On the rear panel of our robot arm, the brake release socket sits next to the user's socket. I want a plate under its flange that frames it with a plain border at least 5 mm wide, so that nobody mistakes one for the other.

The datum is the socket's centre. It is a standard 15-pin D-sub: its rear body is 27.6 x 10.7 mm with 10° flanks, its flange 39.1 x 12.5 mm, and its two M3 posts are 33.3 mm apart. The posts pass through your plate into threads in the panel, and reach 4.5 mm below the flange; the panel needs 3 mm of that. The user's socket begins 30.6 mm to the right, and another plate lies 17 mm below. Indoors, handled now and then. 1,500 a year.

The posts settle the thickness: 4.5 mm of reach less 3 mm for the panel leaves 1.5 mm. A flat plate of DC01 sheet, laser cut and zinc plated, does the job.

The outline is 57 x 24 mm with 3 mm corners. That shows about 9 mm of border at each end of the flange and 5.7 mm above and below it. The right edge stays 2.1 mm from the user's socket, and the lower edge 5 mm from the plate below.

The opening follows the socket's body with 0.4 mm of play. Separate 3.4 mm holes for the posts would leave strips only 1.2 mm wide beside it, thinner than the sheet. I join them to the opening with a 3.4 mm slot, so the whole inside is one cut. The socket's flange covers all of it.

The part in CadQuery (millimetres):

```python
"""Socket plate."""

import cadquery as cq

CLEARANCE = {3: 3.4, 4: 4.5, 5: 5.5, 6: 6.6, 8: 9, 10: 11}
SOCKET_PLATE = (57, 24, 3)
SOCKET_SHEET = 1.5
D_SUB_PLAY = 0.4


def d_sub_width(pins):
    """Between a D-sub's two screws (IEC 60807-3)."""
    return {9: 25, 15: 33.3}[pins]


def d_sub_shell(pins, grown=0):
    """The rear body of a D-sub by IEC 60807-3: 19.3 or 27.6 by 10.7, with flanks of 10 degrees."""
    x, y, r = (d_sub_width(pins) - 10.7) / 2, 2.85, 2.5
    return (
        cq.Workplane("XY")
        .polyline([(x - 1, -y), (x, y), (-x, y), (1 - x, -y)])
        .close()
        .offset2D(r + grown)
    )


wide, high, r = SOCKET_PLATE
shell = d_sub_shell(15, D_SUB_PLAY).extrude(SOCKET_SHEET)
screws = (
    cq.Workplane("XY")
    .slot2D(d_sub_width(15) + CLEARANCE[3], CLEARANCE[3])
    .extrude(SOCKET_SHEET)
)

plate = (
    cq.Workplane("XY")
    .rect(wide, high)
    .extrude(SOCKET_SHEET)
    .edges("|Z")
    .fillet(r)
    .cut(shell)
    .cut(screws)
)

result = plate
```
